A rotating radar hangs in a sealed drum under a drone. I need the drum's fixed top; 20,000 a year. Datum: the drum's axis at the underside of the metal plate above.

- Plate: 4.5 mm holes at (±42, ±36). Two M4 button heads stand 2.2 mm down from it at (±22, 20).
- Motor: 62 mm across, its flat top 5.9 mm below the plate. M3 threads at (±20, 0) and (0, 20); a 12.8 mm lead boss rises at (0, -19).
- Cover: a plastic cup, 142 mm outside and 138 mm inside, its rim 13.2 mm below the plate. It narrows downward by 1 degree a side, to 137.6 mm inside at 25.5 mm below the plate. It has four 3.4 mm radial holes, 90 degrees apart, 19.2 mm below the plate.

Everything that hangs here weighs about 0.7 kg and sees 2 g. Motor and radar give off some 10 W. The drum is hosed down daily, and no water may get in, by the threads either.

Heat, sealing faces and many bosses suit a casting, and 20,000 a year pays for the die. A380 leads the motor's heat out through a 2.2 mm lid, 3.4 mm thick over the motor.

A skirt reaches 16 mm down inside the cover. Its groove, turned to 133.6 mm, holds a 2.5 mm O-ring squeezed by about a fifth. It is turned so that no parting line crosses the seal, and it lies below the cover's screws, so water that passes them stops there. A second groove under the lid, 1.15 mm deep, takes a 1.5 mm ring round the motor's screws and lead.

Four bosses rise to the plate and leave an air gap over the lid. Their M4 threads are 9.5 mm deep in 11.5 mm holes; the M3 threads in the rim are 5 mm deep. All are blind, so none leads inside. At 2 g the drum pulls with only 14 N, so the screws are hardly loaded.

The part in CadQuery (millimetres):

```python
"""Radar base. z is up from the ground under the drone; the plate's underside, the brief's datum, lies at RADAR_TOP (174.17)."""

import math
import cadquery as cq

DRAFT = 1.0  # mouldings
CAST_DRAFT = 2.0  # die castings
SHEET = 2.28
SPLAY_X, SPLAY_Y = 10, 8
SKID_H = 12.7
SKID_Z = 5
SKID_TOP = SKID_Z + SKID_H
BRACE_D = 19.05
BRACE_AT = 172.5
LEG_WAY = cq.Vector(-math.tan(math.radians(SPLAY_X)), -math.tan(math.radians(SPLAY_Y)), 1).normalized()
BRACE_Z = SKID_TOP + LEG_WAY.z * BRACE_AT
RADAR_D = 142
RADAR_SEAM = 161
RADAR_LID = 170.5
RADAR_TOP = BRACE_Z - BRACE_D / 2 - SHEET
RADAR_SCREWS = [(x, y) for x in (-42, 42) for y in (-36, 36)]
RADAR_MOTOR_SCREWS = [(-20, 0), (20, 0), (0, 20)]
RADAR_LEAD = (0, -19)
RADAR_LEAD_D = 13
RADOME_SCREW_Z = 155
RADAR_SKIRT, SKIRT_R, SKIRT_GROOVE, SKIRT_GROOVE_R = 145, RADAR_D / 2 - 2.2, (147, 150.3), 66.8  # the skirt's lower end, and its radius at the seam
RADAR_PAD, RADAR_PAD_D, LID_GROOVE, LID_GROOVE_DEPTH = RADAR_LID + 1.2, 66, (27.7, 29.8), 1.15
PLATE_TAP, PLATE_DRILL, RADOME_TAP, RADOME_DRILL = 9.5, 11.5, 5, 6.5  # the base's threads are blind
CASE_WALL = 2.2


def tan(degrees):
    return math.tan(math.radians(degrees))


def turned(profile):
    """A profile of (radius, height), revolved about z."""
    return cq.Workplane("XZ").polyline(profile).close().revolve(360, (0, 0, 0), (0, 1, 0))


def peg(d, z0, z1, at=(0, 0), draft=0):
    """A boss, pin or hole of diameter d at z0, narrowing by the draft toward z1."""
    end = d / 2 - abs(z1 - z0) * tan(draft)
    return turned([(0, z0), (d / 2, z0), (end, z1), (0, z1)]).translate((at[0], at[1], 0))


def skirt_radius(z):
    return SKIRT_R - (RADAR_SEAM - z) * tan(DRAFT)


def radome_boss():
    """The boss behind the radome screw on +x, narrowing downward from the lid."""
    x0, x1, width, radius = SKIRT_R - RADOME_DRILL - 3, SKIRT_R - 2, 7.2, 1.5
    top, bottom = RADAR_LID - CASE_WALL + 1, RADOME_SCREW_Z - 3.5
    by = (top - bottom) * tan(CAST_DRAFT)
    root = cq.Sketch().rect(x1 - x0, width).vertices().fillet(radius)
    tip = cq.Sketch().rect(x1 - x0 - 2 * by, width - 2 * by).vertices().fillet(radius - by)
    return (
        cq.Workplane("XY", origin=((x0 + x1) / 2, 0, top))
        .placeSketch(root, tip.moved(cq.Location(cq.Vector(0, 0, bottom - top))))
        .loft(ruled=True)
    )


def radar_base_casting():
    r, under, (inner, outer) = RADAR_D / 2, RADAR_LID - CASE_WALL, LID_GROOVE
    base = turned([
        (0, RADAR_LID), (r - 0.3, RADAR_LID), (r, RADAR_SEAM), (SKIRT_R, RADAR_SEAM),
        (skirt_radius(RADAR_SKIRT), RADAR_SKIRT), (r - 5.7, RADAR_SKIRT), (r - 6.4, under), (0, under),
    ])
    base = base.edges(cq.selectors.RadiusNthSelector(0)).fillet(1.5)
    base = base.faces(">Z").edges().fillet(3)
    base = base.union(peg(RADAR_PAD_D, RADAR_LID, RADAR_PAD, draft=20))
    for at in RADAR_SCREWS:
        for z in (RADAR_TOP, RADAR_TOP - PLATE_DRILL - 3):
            base = base.union(peg(9.4, RADAR_LID - 1, z, at, CAST_DRAFT))
    boss = radome_boss()
    for k in range(4):
        base = base.union(boss.rotate((0, 0, 0), (0, 0, 1), 90 * k))
    base = base.union(cq.Workplane("XY", origin=(r - 2, 0, RADAR_SEAM + 1)).box(4, 20, 2))  # pad for the gate
    for at in RADAR_MOTOR_SCREWS:
        base = base.cut(peg(3.4, under, RADAR_PAD, at, -3))
    base = base.cut(peg(RADAR_LEAD_D, under, RADAR_PAD, RADAR_LEAD, -2))
    return base.cut(turned([
        (inner - 0.1, under), (outer + 0.1, under),
        (outer, under + LID_GROOVE_DEPTH), (inner, under + LID_GROOVE_DEPTH),
    ]))


base = radar_base_casting()
base = base.cut(
    cq.Workplane("XY", origin=(0, 0, SKIRT_GROOVE[0]))
    .circle(RADAR_D / 2)
    .circle(SKIRT_GROOVE_R)
    .extrude(SKIRT_GROOVE[1] - SKIRT_GROOVE[0])
)
for d, deep in ((4, PLATE_TAP), (3.3, PLATE_DRILL)):
    base = base.cut(
        cq.Workplane("XY", origin=(0, 0, RADAR_TOP - deep)).pushPoints(RADAR_SCREWS).circle(d / 2).extrude(deep)
    )
for d, deep in ((3, RADOME_TAP), (2.5, RADOME_DRILL)):
    hole = (
        cq.Workplane("YZ", origin=(SKIRT_R - deep, 0, RADOME_SCREW_Z))
        .circle(d / 2)
        .extrude(RADAR_D / 2 - SKIRT_R + deep)
    )
    for k in range(4):
        base = base.cut(hole.rotate((0, 0, 0), (0, 0, 1), 90 * k))

result = base
```
